Closes the floor under a robot's right wheel drive and carries the drive's pivot. A dealer removes it to drop the drive out. Datum: floor under the wheel axle; x outward from the robot's middle, y rearward, z up.

- Chassis underside: z 26. Opening: x 95 to 247, y 19 to 110, stepped.
- Screws, 3.5 mm, at (89, 80), (197, 33), (150, 114.25), (256.5, 84), (226, 119.5).
- Pivot pin: 8 × 40, axis at y 99.5, z 55.5, from x 207 to 247. The arm fills x 213 to 241. The housing above closes over the pin.
- Hanging arm: a 7 mm peg at x 207 to 214 must stop at y 46.6, z 44.2.
- Loads: 67 N along y at the pivot; about 85 N down at the peg when the robot is lifted.
- Keep above z 20, to clear sills.
- 3,000 a year.

If this cover holds the pivot, removing five screws frees the whole drive downward. That makes it a bearing part as well as a lid, so it is glass-filled nylon. Everything stands on one side of a plate, and a two-plate mould is enough.

The plate is 3 mm thick and ends at z 23. A low frame on it enters the opening with 0.2 mm of play at the front, the rear and the inner end, and places the cover there before the screws go in. Its outer end is open and stops nothing, so outward the screws set the cover.

Two saddles, 4.2 mm thick, stand on either side of the arm. Their slots are 8.2 wide and open at the top, so pin and arm are laid in from above and the housing shuts them in. A small upright beyond the pin's inner end keeps it from wandering out. A separate 4 × 10 mm post under the peg stops the hanging arm, so the drop load goes straight down into the plate.

CAD program (CadQuery, mm):

```python
"""Right drive cover. It is drawn as the left one and mirrored, so the brief's outward x is -x in the result."""

import math
import cadquery as cq

WALL = 3
THIN = 2.5
DRAFT = 1
DEEP_DRAFT = 0.6
CLEAR = 3.9
FLOOR_LOW = 26
AXLE_Z = 45
ARM_SLOPE, ARM_PIVOT, ARM_DROP, ARM_PIN = 6, 100, 6, 8
SADDLES_X = (210.8, 243.2)
FENDER_SCREWS = ((222, -62), (235, -62), (256.5, 84), (226, 119.5))
DROP_PEG, DROP_PEG_D = 46, 7  # along the arm
DRIVE_GAP = ((95, 51), (204, 51), (204, 19), (247.5, 19), (247.5, 109.7), (95, 109.7))  # a drive leaves downward through this
COVER_PLAN = ((83, 42), (190, 42), (190, 21), (211.5, 21), (211.5, 76), (263, 76), (263, 88), (234, 126), (83, 126))
COVER_SCREWS = ((89, 80), (197, 33), (150, 114.25))  # and the wheel housing's two rear ones


def polar(r, angle, centre=(0, 0)):
    return centre[0] + r * math.cos(math.radians(angle)), centre[1] + r * math.sin(math.radians(angle))


def pad(size, at, top, draft=DRAFT):
    """A rectangular block on the floor, narrowing toward its top."""
    return cq.Workplane("XY", origin=(*at, FLOOR_LOW)).rect(*size).extrude(top - FLOOR_LOW, taper=draft)


ARM_PIN_AT = polar(ARM_PIVOT, ARM_SLOPE, (0, AXLE_Z))


def dropped(along):
    """Where that point of the hanging arm lies, as y and z."""
    return polar(along - ARM_PIVOT, ARM_SLOPE + ARM_DROP, ARM_PIN_AT)


def make_left_drive_cover():
    """It carries the arm's pivot: with its screws out, the drive leaves downward."""
    low, (y, z) = FLOOR_LOW - WALL, ARM_PIN_AT
    (x0, y0), y1 = DRIVE_GAP[0], DRIVE_GAP[-1][1]
    peg_y, peg_z = dropped(DROP_PEG)

    cover = cq.Workplane("XY", origin=(0, 0, low)).polyline(COVER_PLAN).close().extrude(WALL).edges("|Z").fillet(3)

    lip = (
        cq.Workplane("XY", origin=(0, 0, FLOOR_LOW))
        .polyline([
            (x0 + 0.2, y0 + 0.2), (200, y0 + 0.2), (200, y0 + 2.4), (x0 + 2.4, y0 + 2.4),
            (x0 + 2.4, y1 - 2.4), (200, y1 - 2.4), (200, y1 - 0.2), (x0 + 0.2, y1 - 0.2),
        ])
        .close()
        .extrude(WALL)
    )
    cover = cover.union(lip)

    back, front = y - 8.5, y1 - 0.3
    for x in SADDLES_X:
        cover = cover.union(pad((4.2, front - back), (x, (back + front) / 2), z + ARM_PIN / 2, DEEP_DRAFT))
    pin_slot = (
        cq.Workplane("YZ", origin=(207, 0, 0))
        .center(y, z + 15 - ARM_PIN / 2 - 0.1)
        .slot2D(30, ARM_PIN + 0.2, 90)
        .extrude(40)
    )
    cover = cover.cut(pin_slot)

    cover = cover.union(pad((THIN, 10), (SADDLES_X[0] - 6.4, y), z + 2, DEEP_DRAFT))  # keeps the pin in
    cover = cover.union(pad((4, 10), (209.4, peg_y), peg_z - DROP_PEG_D / 2))

    screws = (
        cq.Workplane("XY", origin=(0, 0, low))
        .pushPoints(COVER_SCREWS + FENDER_SCREWS[2:])
        .circle(CLEAR / 2)
        .extrude(WALL)
    )
    return cover.cut(screws)


result = make_left_drive_cover().mirror("YZ")
```
